Design the coupling between a motor shaft and a wheel on a small balancing robot. All distances run outwards from the motor's face.

- **Shaft:** 5 mm diameter, ending at 22 mm. Its last 15 mm has a flat 2 mm from the centre.
- **Wheel:** ABS; its middle is at 34 mm. A hexagonal socket, 12 mm across flats and 5 mm deep, has its floor at 35.5 mm. Behind the floor is a 2.5 mm web, through which an M4 × 8 screw comes in from outside.
- **Room:** the motor bracket's outer face is at 1.5 mm, and its screw heads reach about 3 mm.

Torque is 0.32 N m and reverses constantly, so there must be no play in turning. A hard landing puts 56 N on the wheel. Technicians remove it with a screwdriver. We build 6,000 a year.

Reversing torque means the shaft must be locked, not just fitted. An M3 screw, 3.5 mm from the inner end, bears on the flat through 3 mm of thread. Medium-strength thread locker keeps this screw and the wheel screw from working loose, and a screwdriver still undoes them. For the wheel screw, a small drop goes into the hub's thread before the wheel is fitted, because the liquid can crack ABS.

Every feature but that hole and the hexagon is round about one axis, so the hub is turned from brass C360, which cuts and taps cleanly, and then nickel plated. It is 24 mm long and 11 mm in diameter, and fills the space from 11.5 to 35.5 mm. The shaft enters the reamed 5 mm bore by 10.5 mm, about two diameters.

The outer 6.5 mm is a hexagon 11.8 mm across flats, free to enter the 12 mm socket; the wheel screw clamps out the play. The M4 thread is 8 mm deep; the wheel screw uses 5.5 mm of it.

A 56 N landing puts at most 56 × 22.5 = 1,260 N mm on the hub. On the 11 mm section with its 5 mm bore that is 10 MPa.

The part in FreeCAD (millimetres):

```python
"""Hub; z = 0 is its inner end, 11.5 mm from the motor's face, and z runs outwards."""

import math

import FreeCAD as App
import Part
from FreeCAD import Vector

HUB_D, HUB_L, HUB_HEX, HUB_HEX_L = 11, 24, 11.8, 6.5
HUB_BORE_L, HUB_DRILL_L, HUB_TAP_L, HUB_SCREW_Z, HUB_CHAMFER = 12, 13, 8, 3.5, 0.5  # depths
SHAFT_D = 5
ALONG_X = Vector(1, 0, 0)


def turned(points):
    """Revolves an outline of (radius, z) about Z."""
    corners = [Vector(x, 0, z) for x, z in points]
    face = Part.Face(Part.makePolygon(corners + corners[:1]))
    return face.revolve(Vector(0, 0, 0), Vector(0, 0, 1), 360)


c, r = HUB_CHAMFER, HUB_D / 2
hex_r = HUB_HEX / 2 / math.cos(math.radians(30))
corners = [Vector(hex_r * math.cos(math.radians(60 * i)), hex_r * math.sin(math.radians(60 * i)), HUB_L - HUB_HEX_L)
           for i in range(6)]
hub = Part.Face(Part.makePolygon(corners + corners[:1])).extrude(Vector(0, 0, HUB_HEX_L))
hub = hub.cut(turned([(r + 0.3, HUB_L), (r + 2.3, HUB_L), (r + 2.3, HUB_L - 2)]))
hub = hub.fuse(turned([(0, 0), (r - c, 0), (r, c), (r, HUB_L - HUB_HEX_L), (0, HUB_L - HUB_HEX_L)])).removeSplitter()
# reamed seat of the motor shaft, core hole and M4 for the wheel screw
hub = hub.cut(turned([(0, 0), (SHAFT_D / 2 + 0.3, 0), (SHAFT_D / 2, 0.3), (SHAFT_D / 2, HUB_BORE_L), (2.4, HUB_BORE_L),
                      (2.4, HUB_DRILL_L), (1.65, HUB_DRILL_L + 0.45), (1.65, HUB_L - HUB_TAP_L), (2, HUB_L - HUB_TAP_L),
                      (2, HUB_L), (0, HUB_L)]))
hub = hub.cut(Part.makeCylinder(3 / 2, r + 1, Vector(0, 0, HUB_SCREW_Z), ALONG_X))  # M3

result = hub.removeSplitter()
Part.show(result)
```
